- Holds a fan motor on the axis of a 147 mm bore duct, and carries its wiring on the far side.
- Datum: the axis and the plane of the motor's post ends. Seen from the motor side, x is right and y up.
- Motor: 0.56 kg, 75 mm across, with a 45 g wheel at 2,800 rpm. Four M4-tapped posts, 6 mm high, on a 42 mm square along x and y; 8 mm lead bush at (26, −8).
- Duct, painted and too thin to thread: M4 x 6 screws from outside at 90, 210 and 330°, 7.5 mm toward the motor. Teeth under their heads bite through the paint and earth the duct to this part.
- Far side: terminal strip (two M3, 10 mm apart), capacitor (one M4), cord clamp (two M4, 18 mm apart) and an earth screw of its own (M4). A 78 mm cap covers them, with three M4 screws at 45 mm radius, in line with the duct screws.
- Cord tie: snaps into a 4.8 mm hole in 2 mm sheet at (0, 55).
- Air must pass round it. Damp; earth path below 0.1 ohm.
- 60,000 a year.

This part is a support, a terminal board and an earth conductor at once. It is 2 mm DC01 steel from a progressive die, zinc plated all over, threads included, so that every screwed joint conducts.

A 78 mm disc sits almost in the motor's shadow and blocks little extra air. Three arms taper to 12 mm and end in feet folded toward the motor. The feet are flat, with faces 73.1 mm from the axis, so their corners reach √(73.1² + 6²) = 73.35 mm and just pass the 73.5 mm bore radius.

Plain 2 mm sheet would give an M4 screw under three turns of thread. Drawn collars 1.7 mm high make it 3.7 mm, about five turns. On the disc they point toward the motor, where the 6 mm posts leave room, so the wiring side stays flat for the cap. The lead hole is 10 mm, 1 mm clear all round the bush.

CAD program (CadQuery, mm):

```python
"""Bracket. Three-armed spider with tapped collars and its rear face on z = 0."""

from math import cos, hypot, radians, sin
import cadquery as cq

M4_CLEAR = 4.5
FOOT_ANGLES, FOOT_DEPTH = (0, 120, 240), 80.5
UNIT_TURN = 30
ARM_ANGLES = [a - UNIT_TURN for a in FOOT_ANGLES]
BRACKET_T, BRACKET_DEPTH, BRACKET_R, BRACKET_BEND = 2, 88, 39, 1.5
ARM_ROOT_W, FOOT_W, FOOT_H, FOOT_R, FOOT_CORNER = 26, 12, 14.5, 73.1, 2
COLLAR_H = {3: 1.4, 4: 1.7}  # by thread size
CLAMP_AT, EARTH_AT, CAPACITOR_AT, STRIP_AT, LEADS_AT, LEADS_HOLE = (-31, 0), (27, 5), (0, 4), (0, -15.5), (26, -8), 10
POLE_PITCH = 10
STRIP_SCREWS = [(STRIP_AT[0] + side * POLE_PITCH / 2, STRIP_AT[1]) for side in (-1, 1)]
CLAMP_PITCH = 18
CLAMP_SCREWS = [(CLAMP_AT[0], CLAMP_AT[1] + side * CLAMP_PITCH / 2) for side in (-1, 1)]
TIE_AT = (0, 55)
TIE_HOLE = 4.8
CAP_SCREW_R = 45
MOTOR_PITCH = 42
MOTOR_SCREWS = [(x * MOTOR_PITCH / 2, y * MOTOR_PITCH / 2) for x in (-1, 1) for y in (-1, 1)]


def polar(r, angle):
    return r * cos(radians(angle)), r * sin(radians(angle))


CAP_SCREWS = [polar(CAP_SCREW_R, a) for a in ARM_ANGLES]
BRACKET_TAPS = [*((at, 4) for at in (*CLAMP_SCREWS, *CAP_SCREWS, EARTH_AT, CAPACITOR_AT)), *((at, 3) for at in STRIP_SCREWS)]
ARM_END = FOOT_R - BRACKET_T - BRACKET_BEND


def bracket_plate(reach):
    """The disc and its three flat arms, which end at the radius reach."""
    half = [(BRACKET_R - 5, ARM_ROOT_W / 2), (ARM_END - 2, FOOT_W / 2), (reach, FOOT_W / 2)]
    arm = cq.Workplane("XY").polyline([(x, -y) for x, y in half] + half[::-1]).close().extrude(BRACKET_T)
    # the disc's seam lies under the first arm
    plate = cq.Workplane("XY").circle(BRACKET_R).extrude(BRACKET_T).rotate((0, 0, 0), (0, 0, 1), ARM_ANGLES[0])
    for a in ARM_ANGLES:
        plate = plate.union(arm.rotate((0, 0, 0), (0, 0, 1), a))
    return (
        plate.edges("|Z")
        .filter(lambda e: abs(hypot(e.Center().x, e.Center().y) - BRACKET_R) < 0.01)
        .fillet(6)
    )


screw = BRACKET_DEPTH + BRACKET_T - FOOT_DEPTH
foot = (
    cq.Workplane("XZ")
    .moveTo(ARM_END - 1, 0)
    .lineTo(ARM_END, 0)
    .tangentArcPoint((FOOT_R, BRACKET_T + BRACKET_BEND), relative=False)
    .lineTo(FOOT_R, FOOT_H + BRACKET_T)
    .lineTo(FOOT_R - BRACKET_T, FOOT_H + BRACKET_T)
    .lineTo(FOOT_R - BRACKET_T, BRACKET_T + BRACKET_BEND)
    .tangentArcPoint((ARM_END, BRACKET_T), relative=False)
    .lineTo(ARM_END - 1, BRACKET_T)
    .close()
    .extrude(FOOT_W / 2, both=True)
    .edges("|X")
    .edges(">Z")
    .fillet(FOOT_CORNER)
)
foot_screw = cq.Workplane("YZ", origin=(FOOT_R - BRACKET_T, 0, screw))
foot = foot.union(foot_screw.circle((4 + BRACKET_T) / 2).extrude(COLLAR_H[4], both=True))
foot = foot.cut(foot_screw.circle(2).extrude(2 * BRACKET_T, both=True))

bracket = bracket_plate(ARM_END)
for a in ARM_ANGLES:
    bracket = bracket.union(foot.rotate((0, 0, 0), (0, 0, 1), a))
for at, d in BRACKET_TAPS:
    collar = cq.Workplane("XY", origin=(*at, 0)).circle((d + BRACKET_T) / 2).extrude(BRACKET_T + COLLAR_H[d])
    bracket = bracket.union(collar)

holes = [
    *BRACKET_TAPS,
    *((at, M4_CLEAR) for at in MOTOR_SCREWS),
    (LEADS_AT, LEADS_HOLE),
    (TIE_AT, TIE_HOLE),
]
for at, d in holes:
    bracket = bracket.cut(cq.Workplane("XY", origin=(*at, 0)).circle(d / 2).extrude(4 * BRACKET_T, both=True))

result = bracket
```
